The forearm of a robot joins a turning hub to a bending wrist and houses both wrist motors. From the wrist centre, x runs forward and y along the bend axis. The hub ends at x = −429 with a 70 mm spigot, 3 mm long, six M5 screws on a 46 mm circle and a 12 mm cable hole 22 mm below centre. The wrist is 74 mm wide, and its tool end sweeps a 100 mm radius. On each side a 66 mm journal enters, its 82 mm flange seated at y = ±47 with four M4 on a 74 mm circle. Motors 60 mm square lie crosswise at x = −234 and −148.5, on plates held at y = ±55 by four M4 at ±40 × ±20 mm. Belts run outside, under covers with six M5 each at x = −284, −215 and −60, z = ±38.5. An M4 screw at x = −292, y = −55, z = 8 holds the forearm's earth wire. Drilled marks, on the neck's +y side at x = −430 and on top of the +y cheek at x = 0, line up with marks on the elbow casing's retainer and on the wrist at zero roll and zero bend. Bending at x = −326 reaches 200 N m. Yearly need: 1,000.

A hollow shape with a fork, motor windows and a slim neck suits a sand casting on one core; A356 keeps it light. The neck is 76 mm outside and 66 inside, so 200 N m gives 200,000/18,600 = 11 MPa. Casting, not strength, sets its 5 mm wall.

The fork is 78 mm wide, which leaves 2 mm beside the wrist, and its floor at x = −104 clears the sweep by 4 mm. The cheeks are 16 mm thick, with 83 mm pockets that sink the journals' flanges below the side faces. Both cheek bores are cut in line from one side, because they set the bend axis.

Each side is one milled plane at y = ±55 for motor plate and cover. Both motor windows go through both sides, so one motor can be plugged in through the other's opening. The rear wall keeps 13 mm for the M5 threads.

The part in build123d (millimetres):

```python
"""Forearm."""

import math
from functools import cache
from typing import NamedTuple
from build123d import *

X, Y, Z = Vector(1, 0, 0), Vector(0, 1, 0), Vector(0, 0, 1)


class Holes(NamedTuple):
    """Like holes in one face, whose normal points out of the metal."""
    face: Plane
    at: list
    d: float
    depth: float
    kind: str = "through"  # or blind, tapped, tapped through, reamed, reamed to the floor, reamed through
    head: tuple = ()  # counterbore or spot face: diameter, depth
    fine: float = 0  # pitch of a fine thread


class Seat(NamedTuple):
    """A round, flat-bottomed recess. One that fits a part has a lead-in; a spigot may stand in its middle."""
    face: Plane
    d: float
    depth: float
    lead: float = 0
    spigot: float = 0


def on(x, y, z, normal):
    """A face through a point. Its own x lies along X, or along Y if it looks along X."""
    return Plane((x, y, z), Y if abs(normal.X) > 0.9 else X, normal)


def ring(d, count, start=0):
    return [(d / 2 * math.cos(a), d / 2 * math.sin(a)) for a in (math.radians(start + 360 * k / count) for k in range(count))]


def grid(xs, ys):
    return [(x, y) for k, y in enumerate(ys) for x in (xs[::-1] if k % 2 else xs)]


def four(x, y):
    return grid((-x, x), (-y, y))


def mark(face):
    """A drilled witness mark; the two on either side of a joint stand in line at its zero."""
    return Holes(face, CENTRE, 2, 0.5, "blind")


def pitch(holes):
    return holes.fine or PITCH.get(holes.d, 0)


def drilled_depth(holes):
    """How deep the drill's full diameter goes."""
    return holes.depth + {"tapped": 3 * pitch(holes), "reamed": min(2, holes.d / 5)}.get(holes.kind, 0)


def drill_size(holes):
    return round(holes.d - {"tapped": pitch(holes) - 0.01, "reamed": 0.5 if holes.d > 13 else 0.2}.get(holes.kind.split()[0], 0), 1)


PITCH = {2.5: 0.45, 3: 0.5, 4: 0.7, 5: 0.8, 6: 1, 8: 1.25, 10: 1.5, 12: 1.75, 14: 2, 16: 2, 20: 2.5}
DRAFT = 1.2
STOCK = 3
LEAD = 0.5
CAST_R = 4
CENTRE = [(0, 0)]
FORE_REAR, FORE_BOX_X, FORE_R, FORE_HALF, FORE_CORNER, FORE_WALL = -432, -316, 47, 55, 30, 5
NECK = [(0, FORE_REAR - STOCK), (45, FORE_REAR - STOCK), (45, FORE_REAR + 4, 8), (39, -392, 40), (38, -326, 12), (45, FORE_BOX_X + 4, 15), (46, FORE_BOX_X + 26), (0, FORE_BOX_X + 26)]
NECK_ROOM = [(0, FORE_REAR - STOCK), (13, FORE_REAR - STOCK), (13, FORE_REAR + 16, 3), (35, FORE_REAR + 16, 4), (33, -392, 40), (33, -300), (0, -300)]
FORK_X, FORK_HALF, FORK_R, FORE_SIDE = -104, 39, 25, 10
BELT_PITCH = 4.5
PULLEY_TEETH = 20
BEND_BELT = 124
TWIST_BELT = 86
BEND_MOTOR_X, TWIST_MOTOR_X = (-(teeth - PULLEY_TEETH) * BELT_PITCH / 2 for teeth in (BEND_BELT, TWIST_BELT))
MOTOR_WINDOW, MOUNT_SCREWS, CHEEK_FLOOR, CHEEK_PCD = (68, 64), four(40, 20), 47, 74
COVER_SCREWS = grid((-284, -215, -60), (-38.5, 38.5))
HUB_SCREWS, HUB_CABLE = ring(46, 6), [(0, 22)]
FORE_SEAT = Seat(on(FORE_REAR, 0, 0, -X), 70, 3, LEAD)
FORE_HOLES = Holes(FORE_SEAT.face.offset(-FORE_SEAT.depth), HUB_SCREWS, 5, 13, "tapped through")
FORE_CABLE = Holes(FORE_HOLES.face, HUB_CABLE, 12, 13)
CHEEK_POCKETS = [Seat(on(0, side * FORE_HALF, 0, Y * side), 83, FORE_HALF - CHEEK_FLOOR) for side in (1, -1)]
CHEEK_SEATS = [Seat(on(0, side * CHEEK_FLOOR, 0, Y * side), 66, CHEEK_FLOOR - FORK_HALF + 1, LEAD) for side in (1, -1)]
CHEEK_HOLES = [Holes(seat.face, ring(CHEEK_PCD, 4, 45), 4, CHEEK_FLOOR - FORK_HALF, "tapped through") for seat in CHEEK_SEATS]
COVER_TAPS = [Holes(pocket.face, COVER_SCREWS, 5, 9, "tapped") for pocket in CHEEK_POCKETS]
MOUNT_TAPS = [Holes(on(x, side * FORE_HALF, 0, Y * side), MOUNT_SCREWS, 4, 9, "tapped") for x, side in ((BEND_MOTOR_X, 1), (TWIST_MOTOR_X, -1))]
FORE_EARTH = Holes(CHEEK_POCKETS[1].face, [(-292, 8)], 4, 9, "tapped")
FORE_MARKS = [mark(on(FORE_REAR + 2, NECK[1][0], 0, Y)), mark(on(0, FORK_HALF + 3, FORE_R, Z))]


def outline(corners):
    """A face through corners (x, y), or (x, y, radius) where one is rounded."""
    with BuildSketch() as shape:
        turn = sum(a[0] * b[1] - a[1] * b[0] for a, b in zip(corners, corners[1:] + corners[:1]))
        Polygon(*[c[:2] for c in (corners if turn > 0 else corners[::-1])], align=None)
        for x, y, radius in (c for c in corners if len(c) > 2):
            fillet(shape.vertices().sort_by_distance((x, y, 0))[0], radius)
    return shape.face()


def mirrored(half):
    return half + [(c[0], -c[1], *c[2:]) for c in half[::-1]]


def oblong(x0, x1, y0, y1, radius=0):
    return outline([(x, y, radius) if radius else (x, y) for x, y in grid((x0, x1), (y0, y1))])


def disc(r, x=0, y=0):
    return Face(Wire.make_circle(r, Plane((x, y, 0))))


def drafted(shape, plane, height, edge=0, draft=DRAFT):
    """A shape drawn out of a plane with draft, its far edge rounded. A negative height goes against the normal."""
    way = plane.z_dir * math.copysign(1, height)
    with BuildPart() as body:
        extrude(plane * shape, abs(height), dir=way)
        if draft:
            add(body.solid().draft(body.faces().filter_by(lambda f: abs(f.normal_at().dot(way)) < 0.01), Plane(plane.origin, z_dir=way), draft), mode=Mode.REPLACE)
        if edge:
            fillet(body.faces().sort_by(Axis(plane.origin, way))[-1].edges(), edge)
    return body.solid()


def spun(corners, plane=Plane.XY):
    """A cast body of revolution about a plane's normal, from corners (radius, height, rounding)."""
    return plane * Solid.revolve(Plane.XZ * outline(corners), 360, Axis.Z)


def slab(shape, plane, start, end):
    return Solid.extrude(plane.offset(start) * shape, plane.z_dir * (end - start))


def cushion(shape, plane, start, end, edge=CAST_R):
    """A slab with both rims rounded: the room that a core leaves."""
    body = slab(shape, plane, start, end)
    ends = body.faces().sort_by(Axis(plane.origin, plane.z_dir))
    return body.fillet(edge, ends[0].edges() + ends[-1].edges())


def blend(builder, radius=3):
    """Rounds the inside corner where the last feature meets the casting."""
    fillet(builder.edges(Select.NEW), radius)


def drill(*patterns):
    """Takes hole patterns out of the piece that is being built."""
    for holes in patterns:
        r, core, deep = holes.d / 2, drill_size(holes) / 2, drilled_depth(holes)
        mouth = [(holes.head[0] / 2, 1), (holes.head[0] / 2, -holes.head[1]), (r, -holes.head[1])] if holes.head else [(r, 1)]
        if "through" in holes.kind:
            end = [(r, -deep - 0.5), (0, -deep - 0.5)]
        else:
            end = [(r, -holes.depth), *([(core, -holes.depth), (core, -deep)] if deep > holes.depth else []), (0, -deep - core * math.tan(math.radians(20)))]
        tool = spun([(0, 1), *mouth, *end])
        add([holes.face.location * Pos(*p) * tool for p in holes.at], mode=Mode.SUBTRACT)


def bore(*seats):
    """Takes seats out of the piece that is being built."""
    for seat in seats:
        r, inner = seat.d / 2, seat.spigot / 2
        mouth = [(r + seat.lead, 0.5), (r + seat.lead, 0), (r, -seat.lead)] if seat.lead else [(r, 0.5)]
        add(spun([(inner, 0.5), *mouth, (r, -seat.depth), (inner, -seat.depth)], seat.face), mode=Mode.SUBTRACT)


def face_off(face, shape, height=STOCK + 2):
    """Takes the machining stock off a face."""
    add(slab(shape, face, 0, height), mode=Mode.SUBTRACT)


def forearm_side(inset=0):
    r, rear = FORE_R - inset, FORE_BOX_X + inset
    with BuildSketch() as side:
        add(outline([(0, r), (rear, r, FORE_CORNER - inset), (rear, -r, FORE_CORNER - inset), (0, -r)]))
        Circle(r)
    return side.face()


@cache
def forearm_skin():
    half = FORE_HALF + STOCK + 0.5
    with BuildPart() as skin:
        for way in (1, -1):
            add(drafted(outline(mirrored([(FORE_BOX_X - 10, half), (60, half), (60, FORK_HALF), (FORK_X, FORK_HALF, FORK_R)])), Plane.XY, way * (FORE_R + 2)))
        add(slab(forearm_side(), Plane.XZ, -70, 70), mode=Mode.INTERSECT)
        add(spun(NECK, on(0, 0, 0, X)))
        blend(skin, 6)
    return skin.solid()


@cache
def forearm_room():
    r, half, (length, height) = FORE_R - FORE_WALL, FORE_HALF - FORE_SIDE, MOTOR_WINDOW
    rear, front = FORE_BOX_X + FORE_WALL + 1, FORK_X - FORE_WALL - 2
    with BuildPart() as room:
        add(cushion(outline(mirrored([(rear, r, FORE_CORNER - FORE_WALL), (front, r, 5)])), Plane.XZ, -half, half))
        add(spun(NECK_ROOM, on(0, 0, 0, X)))
        for x in (BEND_MOTOR_X, TWIST_MOTOR_X):
            add(slab(oblong(x - length / 2, x + length / 2, -height / 2, height / 2, 5), Plane.XZ, -FORE_HALF - 8, FORE_HALF + 8))
    return room.solid()


with BuildPart() as forearm:
    add(forearm_skin())
    add(forearm_room(), mode=Mode.SUBTRACT)
    for pocket in CHEEK_POCKETS:
        face_off(pocket.face, oblong(FORE_BOX_X - 5, 60, -60, 60))
    face_off(FORE_SEAT.face, disc(60))
    bore(FORE_SEAT, *CHEEK_POCKETS, *CHEEK_SEATS)
    drill(FORE_HOLES, FORE_CABLE, *CHEEK_HOLES, *COVER_TAPS, *MOUNT_TAPS, FORE_EARTH, *FORE_MARKS)

result = forearm.part
```
